Chassis of a 750 g classroom tracked vehicle, 3,000 a year. Datum in mm: y = 0 mid-wheelbase, rearward positive; z = 0 floor; x = 0 centre.

1. Flat sides 74 apart carry suspension towers, screwed at y -66, 0 and 66, z 31.
2. Wheel arms turn 4 either side of those y, at z 18.5. Bores: 3.3 narrowing to 3.1, 10.5 long. Each bends its pivot's root with up to 29 N mm within the springs' travel; beyond that the tower stops the arm.
3. Rollers turn at the same y, z 50, out to x 65. Bores: 5.2 narrowing to 4.8.
4. Sprocket journals, 6.4 across, run at y 131, z 34.5, from x 38.5 outward, under 18 N. Through each runs a hexagon shaft, 3 across flats, which passes the chassis's side and is held by a clip inside it.
5. Idler brackets, 8.4 wide, run from y -107.5, z 39 to a screw at y -98, z 25.5. They adjust lengthwise by 1.2 steps and mustn't turn when knocked.
6. Gearbox flange: z 32.3, screws at x ±20, y 82.75 and 121.
7. Cover: rim at z 57, screwed from below at x ±29, y 2 and 112. Over the nose the body's apron slopes down, its underside from z 62 at y -70 to z 53 at y -111; the rim must stay below it.
8. Belly at least 14 above the floor.

So many axles must line up that I put them all on one moulding. ABS at 1.3 mm wall is stiff enough and takes tapping screws. Two slides form the sides and draw outward, so every pivot and post tapers toward its tip.

- The arm pivots are 3.1 mm at the root: 29 N mm over 2.9 mm³ is 10 MPa.
- Each sprocket bush is 7 mm long. The journal fills 5.5 mm of it, so 18 N gives 0.5 MPa.
- Three small teeth on each side hold the idler bracket at its step, and a 2 mm high rail along its rear edge stops it turning.
- Four bosses lift the gearbox to its flange height.
- Four hollow wells rise from the belly, so the cover's screws can be short and their heads stay inside.
- Ribs 1.1 mm thick stiffen the floor, which lies 16.5 mm up.

The part in FreeCAD (millimetres):

```python
"""Tub."""

import FreeCAD as App
import Part
from FreeCAD import Vector
import math

DRAFT = 0.6
WALL = 1.5
CORNER_R, ROOT_R = 0.6, 0.3  # inside corners of mouldings: between walls, and at the roots of ribs
PILOT = 2.0
SCREW_HOLE = 2.9
SCREW_BOSS = 5.4
SIDES = (1, -1)  # left, right
BELT_T = 1.4
PAD_H = 1.8
WHEEL_D = 30.6
WHEEL_Z, WHEEL_PITCH = PAD_H + BELT_T + WHEEL_D / 2, 33
BOGIES = (-2 * WHEEL_PITCH, 0, 2 * WHEEL_PITCH)
IDLER = (-107.5, 39)
SPROCKET = (131, 34.5)
ROLLER_Z = 50
POST_ROOT = 5.2
POST_TIP = 4.6
POST_END = 65.2
PIVOT_U = 4
PIVOT_D = 3.1
PIVOT_L = 10.5
TOWER_SCREW_Z = 31
TOWER_BOSS = 5.5
BRACKET_ANGLE = -55
BRACKET_SCREW = 16.5
BRACKET_W = 8.4
GUIDE_L, GUIDE_H, GUIDE_PLAY = 10, 2, 0.05  # the tub's rail behind the idler's bracket
RACK_FROM = 4.5
RACK_PITCH = 1.2
RACK_TEETH = 3
TUB_HALF, TUB_WALL, TUB_FLOOR, TUB_RIM, TUB_REAR = 37, 1.3, 16.5, 57, 147.5
TUB_INNER = TUB_HALF - TUB_WALL
TUB_BELLY = [(-111, 48), (-109.5, 34), (-98, TUB_FLOOR), (140, TUB_FLOOR), (147, 23), (TUB_REAR, TUB_RIM)]
TUB_NOSE_RIM = [(-70, TUB_RIM), (-92, 53)]
BUSH_D, BUSH_END, JOURNAL_D = 9.6, 44, 6.4
WELLS, WELL_TOP = [(x, y) for x in (29, -29) for y in (2, 112)], 50
TUB_RIBS = (-50, -16, 33, 66)
MODULE = 0.5
MOTOR_TEETH, FIRST_TEETH, PINION_TEETH, WHEEL_TEETH = 9, 36, 10, 38
GEAR_Z, OUTPUT_Y = SPROCKET[1], SPROCKET[0]
SECOND_Y = OUTPUT_Y - MODULE * (PINION_TEETH + WHEEL_TEETH) / 2
FIRST_Y = SECOND_Y - MODULE * (PINION_TEETH + WHEEL_TEETH) / 2
MOTOR_Y = FIRST_Y - MODULE * (MOTOR_TEETH + FIRST_TEETH) / 2
BOX_FLANGE = 2.2
BOX_SCREWS = [(x, y) for x in (20, -20) for y in (MOTOR_Y - 13, SECOND_Y + 2)]
SHAFT_AF = 3

X = Vector(1, 0, 0)


def slope(length, draft=DRAFT):
    """What the draft takes off a face of that length."""
    return length * math.tan(math.radians(draft))


def polar(r, angle, about=(0, 0)):
    return about[0] + r * math.cos(math.radians(angle)), about[1] + r * math.sin(math.radians(angle))


def outline(corners, radius=0, inset=0):
    """A polygon in the side view, drawn in by inset, with round corners."""
    points = [Vector(0, y, z) for y, z in corners]
    if not radius:
        return Part.Face(Part.makePolygon(points + points[:1]))
    arcs = []
    for before, corner, after in zip(points[-1:] + points[:-1], points, points[1:] + points[:1]):
        a = (before - corner).normalize()
        b = (after - corner).normalize()
        half = a.getAngle(b) / 2
        middle = (a + b).normalize()
        corner = corner + middle * (inset / math.sin(half))
        reach = radius / math.tan(half)
        arcs.append((corner + a * reach, corner + middle * (radius / math.sin(half) - radius), corner + b * reach))
    edges = []
    for arc, following in zip(arcs, arcs[1:] + arcs[:1]):
        edges.append(Part.Arc(*arc).toShape())
        edges.append(Part.LineSegment(arc[2], following[0]).toShape())
    return Part.Face(Part.Wire(edges))


def across(face):
    """A side view, extruded over the full width of the tub."""
    return face.translated(Vector(-TUB_HALF, 0, 0)).extrude(Vector(2 * TUB_HALF, 0, 0))


def tapered_box(length, width, height, draft=DRAFT):
    """A block standing centred on the origin, smaller towards its top."""
    x, y, s = length / 2, width / 2, slope(height, draft)
    wedge = Part.makeWedge(-x, 0, -y, s - y, s - x, x, height, y, y - s, x - s)
    return wedge.rotated(Vector(0, 0, 0), X, 90)


def on_side(shape, y, z, angle=0):
    """Stands a shape on the tub's side wall."""
    side = App.Placement(Vector(TUB_HALF, 0, 0), App.Rotation(Vector(0, 1, 0), Vector(0, 0, 1), Vector(1, 0, 0)))
    spot = App.Placement(Vector(y, z, 0), App.Rotation(Vector(0, 0, 1), angle))
    return shape.transformed((side * spot).toMatrix())


def both_sides(shapes):
    return shapes + Part.makeCompound(shapes).mirror(Vector(0, 0, 0), X).Solids


def rack(teeth):
    """Teeth across the idler's bracket: a few stand on the tub, and the bracket has grooves for them at each notch."""
    row = []
    for k in range(teeth):
        x = RACK_FROM + k * RACK_PITCH
        profile = [(-0.4, 0), (0.4, 0), (0.2, 0.6), (-0.2, 0.6), (-0.4, 0)]
        face = Part.Face(Part.makePolygon([Vector(x + u, -2.2, v) for u, v in profile]))
        row.append(face.extrude(Vector(0, 4.4, 0)))
    return row


def bracket_guide():
    """A rail on the tub, along the bracket's rear edge: a knock on the idler can't turn the bracket about its screw."""
    front = BRACKET_W / 2 + GUIDE_PLAY
    rail = tapered_box(GUIDE_L, WALL, GUIDE_H, 1).translated(Vector(GUIDE_L / 2, front + WALL / 2, 0))
    return rail.makeChamfer(0.5, [e for e in rail.Edges
                                  if e.CenterOfMass.z > GUIDE_H - 0.01 and e.CenterOfMass.y < front + 0.1])


def tub_profile(inset=0):
    """The tub's side view, carried on above its rim."""
    (y0, z0), (y1, z1) = TUB_BELLY[:2]
    high = TUB_RIM + 20
    return outline([(y0 + (y0 - y1) * (high - z0) / (z0 - z1), high), *TUB_BELLY[1:-1], (TUB_REAR + 0.3, high)], 4 - inset, inset)


def above_rim():
    """The side view of all that lies above the tub's rim."""
    (y0, z0), (y1, z1) = TUB_BELLY[0], TUB_NOSE_RIM[-1]
    return outline([(200, TUB_RIM), (200, 120), (-160, 120), (-160, z0 - 10 * (z1 - z0) / (y1 - y0)),
                    (y0 - 10, z0 - 10 * (z1 - z0) / (y1 - y0)), *TUB_NOSE_RIM[::-1]])


def tub_room():
    walls = tapered_box(2 * TUB_INNER, 400, TUB_RIM).rotated(Vector(0, 0, 0), X, 180)
    room = across(tub_profile(TUB_WALL)).common(walls.translated(Vector(0, 0, TUB_RIM + 1)))
    return room.makeFillet(CORNER_R, [e for e in room.Edges
                                      if abs(e.CenterOfMass.x) > 1 and e.CenterOfMass.z < TUB_RIM])


floor = TUB_FLOOR + TUB_WALL
screws = [(y, TOWER_SCREW_Z) for y in BOGIES] + [polar(BRACKET_SCREW, BRACKET_ANGLE, IDLER)]

pivot = Part.makeCone(PIVOT_D / 2, PIVOT_D / 2 - slope(PIVOT_L - 0.2), PIVOT_L - 0.2)
pivot = pivot.makeChamfer(0.3, [e for e in pivot.Edges if e.CenterOfMass.z > PIVOT_L - 0.3])

tub = across(tub_profile()).cut(across(above_rim())).cut(tub_room())

added, removed = [], []
for y in BOGIES:  # roller posts
    added.append(Part.makeCone(POST_ROOT / 2, POST_TIP / 2, POST_END - TUB_HALF, Vector(TUB_HALF, y, ROLLER_Z), X))
    removed.append(Part.makeCylinder(0.8, 9, Vector(POST_END - 9, y, ROLLER_Z), X))
for y in BOGIES:  # pivots of the swing arms
    for s in SIDES:
        added.append(on_side(pivot, y + s * PIVOT_U, WHEEL_Z))
for shape in rack(RACK_TEETH) + [bracket_guide()]:  # the idler's bracket stands on these teeth, against this rail
    added.append(on_side(shape, *IDLER, BRACKET_ANGLE))
for y, z in screws:  # bosses of the towers and the idler bracket
    added.append(Part.makeCone(SCREW_BOSS / 2, SCREW_BOSS / 2 - slope(TOWER_BOSS, 1), TOWER_BOSS, Vector(TUB_HALF, y, z), X))
    removed.append(Part.makeCylinder(PILOT / 2, 2 * TOWER_BOSS, Vector(TUB_HALF - TOWER_BOSS, y, z), X))
# the sprocket's bush; only the shaft passes the wall, and its clip bears behind it
bush = Vector(TUB_HALF, *SPROCKET)
added.append(Part.makeCone(BUSH_D / 2, BUSH_D / 2 - 0.1, BUSH_END - TUB_HALF, bush, X))
removed.append(Part.makeCone(JOURNAL_D / 2 + 0.02, JOURNAL_D / 2 + 0.1, BUSH_END - TUB_HALF, bush, X))
removed.append(Part.makeCylinder(SHAFT_AF / 2 + 0.5, 4 * WALL, bush - X * (2 * WALL), X))
tub = tub.fuse(both_sides(added)).removeSplitter()
tub = tub.cut(both_sides(removed)).removeSplitter()

# floor ribs
rib = tapered_box(2 * TUB_INNER + 1, 1.1, 4)
rib_top = floor - 0.1 + 4
tub = tub.fuse([rib.translated(Vector(0, y, floor - 0.1)) for y in TUB_RIBS]).removeSplitter()
roots = []
for e in tub.Edges:
    c = e.CenterOfMass
    at_rib = any(abs(c.y - y) < 0.6 for y in TUB_RIBS) and abs(c.x) < TUB_INNER
    along_top = c.z > rib_top - 0.01 and e.Length > 2
    if at_rib and floor - 0.01 < c.z < rib_top + 0.01 and not along_top:
        roots.append(e)
tub = tub.makeFillet(ROOT_R, roots)

added, removed = [], []
boss_h = GEAR_Z - BOX_FLANGE - floor
for x, y in BOX_SCREWS:  # the gearbox stands on four bosses
    added.append(Part.makeCone(SCREW_BOSS / 2 + 0.1, SCREW_BOSS / 2 + 0.1 - slope(boss_h), boss_h, Vector(x, y, floor)))
    removed.append(Part.makeCylinder(PILOT / 2, GEAR_Z - floor - 1, Vector(x, y, floor + 1)))
for x, y in WELLS:  # the cover is screwed on from below
    added.append(Part.makeCone(4.6, 4.2, WELL_TOP - TUB_FLOOR, Vector(x, y, TUB_FLOOR)))
    removed.append(Part.makeCone(3.3, 2.9, WELL_TOP - WALL - TUB_FLOOR, Vector(x, y, TUB_FLOOR)))
    removed.append(Part.makeCylinder(SCREW_HOLE / 2, 2 * WELL_TOP, Vector(x, y, TUB_FLOOR - WELL_TOP)))
tub = tub.fuse(added).removeSplitter()
tub = tub.cut(removed).removeSplitter()

result = tub
Part.show(result)
```
